Two small servomotors in the forearm of a robot each drive a toothed belt, and each needs a carrier that can be shifted to tension the belt and then locked. From the motor's axis, with x along the belt: the motor has a 60 mm square flange, a 50 mm pilot 3 mm high and four M4 clearance holes on a 70 mm circle at 45°. It hangs through a 66 mm high window in a flat aluminium face, which has M4 threads at x ±20, y ±39. The belt runs from 7 mm above that face and pulls with 143 N at peak; the shift wanted is 2.5 mm each way. A cover leaves 48 mm above and below the axis and 39 mm along x. The yearly need is 800.

The plate bridges the window and lies under the belt, so it must be thin and still hold threads. I choose 4 mm mild steel: it takes the 3 mm pilot, leaves 3 mm below the belt and gives M4 nearly six turns of thread. In aluminium such short threads would wear as motors are changed.

The outline is 68 × 90 mm, which reaches past the window to the threads at ±39 and clears the cover even when shifted. A 50.4 mm hole centres the motor. Four slots, 4.5 mm wide and 9.5 mm long, give the 5 mm of travel. Four M4 screws at 4 kN each hold 4 × 4,000 × 0.12 = 1,900 N by friction, far over the belt's pull, so no jacking screw is needed to keep the setting.

Laser cutting makes outline, hole and slots in one go; only the motor's threads are drilled, in a jig.

The model, in build123d:

```python
"""Wrist motor plate."""

import math
from typing import NamedTuple
from build123d import *

PITCH = {3: 0.5, 4: 0.7, 5: 0.8, 6: 1, 8: 1.25, 10: 1.5, 12: 1.75, 16: 2}
CLEAR = {3: 3.4, 4: 4.5, 5: 5.5, 6: 6.6, 8: 9, 10: 11, 12: 13.5, 16: 18}


def polar(r, angle):
    return r * math.cos(math.radians(angle)), r * math.sin(math.radians(angle))


def circle_of(d, count, start=0):
    return [polar(d / 2, start + 360 * k / count) for k in range(count)]


def corners(w, h, x=0, y=0):
    return [(x + i * w / 2, y + j * h / 2) for i, j in ((1, 1), (-1, 1), (-1, -1), (1, -1))]


def rounded_box(x0, x1, y0, y1, r):
    """The corner circles of a rounded rectangle."""
    return [(x1 - r, y1 - r, r), (x0 + r, y1 - r, r), (x0 + r, y0 + r, r), (x1 - r, y0 + r, r)]


def tangents(circles):
    """For circles (x, y, r) in anticlockwise order: the angles at which a band round them meets and leaves each."""
    leave = [math.degrees(math.atan2(b[1] - a[1], b[0] - a[0]) - math.acos((a[2] - b[2]) / math.dist(a[:2], b[:2]))) for a, b in zip(circles, circles[1:] + circles[:1])]
    return [(leave[k - 1], leave[k - 1] + (leave[k] - leave[k - 1]) % 360) for k in range(len(circles))]


def band(circles, plane=Plane.XY):
    """The sketch inside a band laid round circles."""
    arcs = [[Vector(x, y) + Vector(*polar(r, t)) for t in (a, (a + b) / 2, b)] for (x, y, r), (a, b) in zip(circles, tangents(circles))]
    with BuildSketch(plane) as sketch:
        with BuildLine():
            for arc, after in zip(arcs, arcs[1:] + arcs[:1]):
                ThreePointArc(*arc)
                Line(arc[2], after[0])
        make_face()
    return sketch.sketch


def pad(circles, plane, height, draft=0, edge=0, mode=Mode.ADD):
    """Extrudes a band from a plane, with draft and a rounded far edge."""
    with BuildPart(mode=Mode.PRIVATE) as block:
        extrude(band(circles, plane), amount=height, dir=plane.z_dir, taper=draft)
        if edge:
            fillet(block.faces().sort_by(Axis(plane.origin, plane.z_dir))[-1].edges(), edge)
    add(block.part, mode=mode)


def turned(profile, plane=Plane.XY, mode=Mode.ADD):
    """Revolves a closed profile of (diameter, height) or (diameter, height, fillet) about the plane's normal."""
    with BuildSketch(Plane(plane.origin, x_dir=plane.x_dir, z_dir=-plane.y_dir), mode=Mode.PRIVATE) as half:
        with BuildLine():
            Polyline(*[(p[0] / 2, p[1]) for p in profile], close=True)
        make_face()
        for d, z, r in (p for p in profile if len(p) > 2):
            fillet(half.vertices().sort_by_distance((d / 2, z, 0))[0], r)
    revolve(half.sketch, axis=Axis(plane.origin, plane.z_dir), mode=mode)


STOCK = 3  # left on a casting wherever it is machined


class Holes(NamedTuple):
    """Like holes that go down from a plane. kind: "drill", "tap" or "ream"; sunk: diameter and height of a counterbore above the plane."""
    plane: Plane
    points: list
    d: float
    depth: float
    kind: str = "drill"
    blind: bool = False
    sunk: tuple = None
    fine: float = None
    point: float = 140  # of the drill

    @property
    def pitch(self):
        return self.fine or PITCH[self.d]

    @property
    def pilot(self):
        """Diameter and depth of the drilled hole."""
        if self.kind == "tap":
            return self.d - self.pitch, self.depth + 3 * self.pitch * self.blind
        return (round((self.d - 0.15) / 0.05) * 0.05, self.depth + self.blind) if self.kind == "ream" else (self.d, self.depth)


class Bore(NamedTuple):
    """A stepped bore down from a plane: steps of (diameter, depth), with a lead-in as third number on those that fit."""
    plane: Plane
    steps: list


class Flat(NamedTuple):
    """A face or pocket floor: all that stands on the plane inside a band of circles is cut away, up to a height."""
    plane: Plane
    circles: list
    height: float = STOCK + 1


def tapped(plane, points, d, depth, blind=True, **more):
    return Holes(plane, points, d, depth, "tap", blind, **more)


def hole_profile(holes):
    d, deep = holes.pilot
    top = [(0, holes.sunk[1]), holes.sunk, (holes.sunk[0], 0), (holes.d, 0)] if holes.sunk else [(0, 0.1), (holes.d, 0.1)]
    if not holes.blind:
        return [*top, (holes.d, -holes.depth - 0.1), (0, -holes.depth - 0.1)]
    foot = [(holes.d, -holes.depth), (d, -holes.depth), (d, -deep)] if holes.kind == "tap" else [(holes.d, -deep)]
    return [*top, *foot, (0, -deep - d / 2 / math.tan(math.radians(holes.point / 2)))]


def bore_profile(bore):
    profile, top = [(0, 0)], 0
    for d, depth, *lead in bore.steps:
        profile += [(d + 2 * lead[0], top), (d, top - lead[0])] if lead else [(d, top)]
        profile.append((d, top := -depth))
    return [*profile, (0, top)]


def machine(*features):
    """Cuts faces, bores and holes into the part being built."""
    for feature in features:
        if isinstance(feature, Flat):
            pad(feature.circles, feature.plane, feature.height, mode=Mode.SUBTRACT)
        elif isinstance(feature, Bore):
            turned(bore_profile(feature), feature.plane, Mode.SUBTRACT)
        else:
            with BuildPart(mode=Mode.PRIVATE) as hole:
                turned(hole_profile(feature))
            with Locations(*[feature.plane.location * Pos(*point) for point in feature.points]):
                add(hole.part, mode=Mode.SUBTRACT)


def plate_part(circles, thickness, *features):
    with BuildPart() as part:
        pad(circles, Plane.XY, thickness)
        machine(*features)
    return part.part


def window(circles, thickness):
    return Flat(Plane.XY, circles, thickness)


class Key(NamedTuple):
    """DIN 6885 A: shaft, width and height, length, depth in the shaft, depth in the hub."""
    shaft: float
    width: float
    length: float
    sunk: float
    hub: float


SMALL_KEY = Key(8, 2, 10, 1.2, 1)


class Motor(NamedTuple):
    square: float
    flange: float
    pilot: tuple  # diameter, height
    circle: float
    screw: int
    ends: tuple  # of stator, brake and encoder
    cap: float
    key: Key
    shoulder: float
    shaft_end: float
    end_thread: tuple  # size, depth
    sockets: tuple  # power and encoder: height along the motor, reach from its axis, width

    @property
    def holes(self):
        return circle_of(self.circle, 4, 45)

    @property
    def key_z(self):
        return -(self.shoulder + self.shaft_end) / 2


SMALL_MOTOR = Motor(60, 6, (50, 3), 70, 4, (52, 72, 96), 58, SMALL_KEY, 3.5, 15.2, (3, 7), ((62, 37, 13), (80, 37, 13)))
MOTOR_PLATE_T, MOTOR_PLATE_SLOTS, SLOT_PLAY = 4, corners(40, 78), 5
MOTOR_PLATE = rounded_box(-34, 34, -45, 45, 4)
MOTOR_PLATE_BORE = SMALL_MOTOR.pilot[0] + 0.4
MOTOR_PLATE_THREADS = tapped(Plane.XY.offset(MOTOR_PLATE_T), SMALL_MOTOR.holes, 4, MOTOR_PLATE_T, blind=False)
MOTOR_PLATE_OPENINGS = [[(x - SLOT_PLAY / 2, y, CLEAR[4] / 2), (x + SLOT_PLAY / 2, y, CLEAR[4] / 2)] for x, y in MOTOR_PLATE_SLOTS]

result = plate_part(MOTOR_PLATE, MOTOR_PLATE_T, Holes(MOTOR_PLATE_THREADS.plane, [(0, 0)], MOTOR_PLATE_BORE, MOTOR_PLATE_T), MOTOR_PLATE_THREADS, *[window(slot, MOTOR_PLATE_T) for slot in MOTOR_PLATE_OPENINGS])
```
